The short sides of an eight-sided gilt beech plinth need leaf ornament in the taste of about 1890, legible from a few metres. Taking the slope's top edge as datum, 146 mm long, the seat runs out 12 mm while it falls 12, and ends at corners mitred 22.5° in plan, where 15 mm wide ornament on the next sides continues the line; nothing may stand out past the plinth's upright face, 13 mm in front of the datum. It carries no load, lives in rooms of 35 to 65 % humidity, and 120 are wanted a year without moulds or press tools.

I carve it in beech, so that it takes the same gilding as the plinth, and glue it on. At 120 a year carving needs no mould.

The slope is 17 wide. A ground 15 wide and 1.7 thick leaves 1 mm bare along each edge and lines up with the neighbours. It is 146 long at the top and 154.8 at the bottom, which follows the mitres with about 0.3 to spare at each end.

Four motifs at 36.5 pitch fill the length. Each is an open ring, 13.2 across and 1.4 high, with a pointed leaf in it and a leaning leaf on either side. Three single leaves stand between the motifs. The leaves rise up to 1.9 above the ground and have a raised midrib that catches light. The ground's lower edge comes 12.5 out, so it stays behind the plinth's face.

The part in FreeCAD (millimetres):

```python
"""Short frieze. The origin is the middle of the ground's back, on the middle of the slope; x runs along the slope, y up it and z square out of it."""

import math
import FreeCAD as App
import Part
from FreeCAD import Vector

BODY_Y, CANT = 110, 37  # half depth and corner cut of the plinth at the slope's top edge
MITRE = 22.5
GROUND_T = 1.7
FRIEZE_W, FRIEZE_PITCH = 15, 36

SHORT_L = 2 * (BODY_Y - CANT)


def outline(points):
    """A face from corners."""
    return Part.Face(Part.makePolygon(points + points[:1]))


def lancet(length, width, h):
    """A pointed leaf along x with a raised midrib."""
    aside, sunk = (length**2 - width**2) / (4 * width), (length**2 / 4 - h * h) / (2 * h)
    ball = math.hypot(aside, sunk + h)
    leaf = Part.makeBox(2 * length, 2 * width, 2 * h, Vector(-length, -width, 0))
    for s in (1, -1):
        flank = Part.makeSphere(ball)
        flank.Placement = App.Placement(Vector(0, s * aside, -sunk), App.Rotation(Vector(0, 1, 0), 90))
        leaf = leaf.common(flank)
    return leaf.Solids[0]


def carved_leaf(foot, point, width, rise=0.33):
    way = math.degrees(math.atan2(point[1] - foot[1], point[0] - foot[0]))
    leaf = lancet(math.dist(foot, point), width, rise * width)
    leaf = leaf.rotated(Vector(0, 0, 0), Vector(0, 0, 1), way)
    return leaf.translated(Vector((foot[0] + point[0]) / 2, (foot[1] + point[1]) / 2, 0))


def frieze_motifs(length):
    count = max(round(length / FRIEZE_PITCH), 2)
    return count, length / count


length = SHORT_L

count, pitch = frieze_motifs(length)
half, splay = FRIEZE_W / 2, FRIEZE_W * math.tan(math.radians(MITRE)) / math.sqrt(2)

profile = outline([Vector(4, 0, 0), Vector(6.6, 0, 0), Vector(5.9, 0, 1.4), Vector(4.7, 0, 1.4)])
motif = profile.revolve(Vector(0, 0, 0), Vector(0, 0, 1), 290)
arch = motif.rotated(Vector(0, 0, 0), Vector(0, 0, 1), -55)
leaves = [carved_leaf((0, 3.5), (0, -7), 4.4, 0.4)]
for s in (1, -1):
    leaves.append(carved_leaf((s * 0.33 * pitch, 7), (s * (0.16 * pitch + 4), -7), 0.13 * pitch, 0.4))

ground = outline([
    Vector(-length / 2 - splay, -half, 0),
    Vector(length / 2 + splay, -half, 0),
    Vector(length / 2, half, 0),
    Vector(-length / 2, half, 0),
]).extrude(Vector(0, 0, GROUND_T))

forms = []
for k in range(count):
    place = Vector((k + 0.5) * pitch - length / 2, 0, GROUND_T)
    forms += [form.translated(place) for form in (arch, *leaves)]
for k in range(1, count):
    forms.append(carved_leaf((0, 7), (0, -7), 4.4, 0.4).translated(Vector(k * pitch - length / 2, 0, GROUND_T)))

result = ground.multiFuse(forms).removeSplitter()
Part.show(result)
```
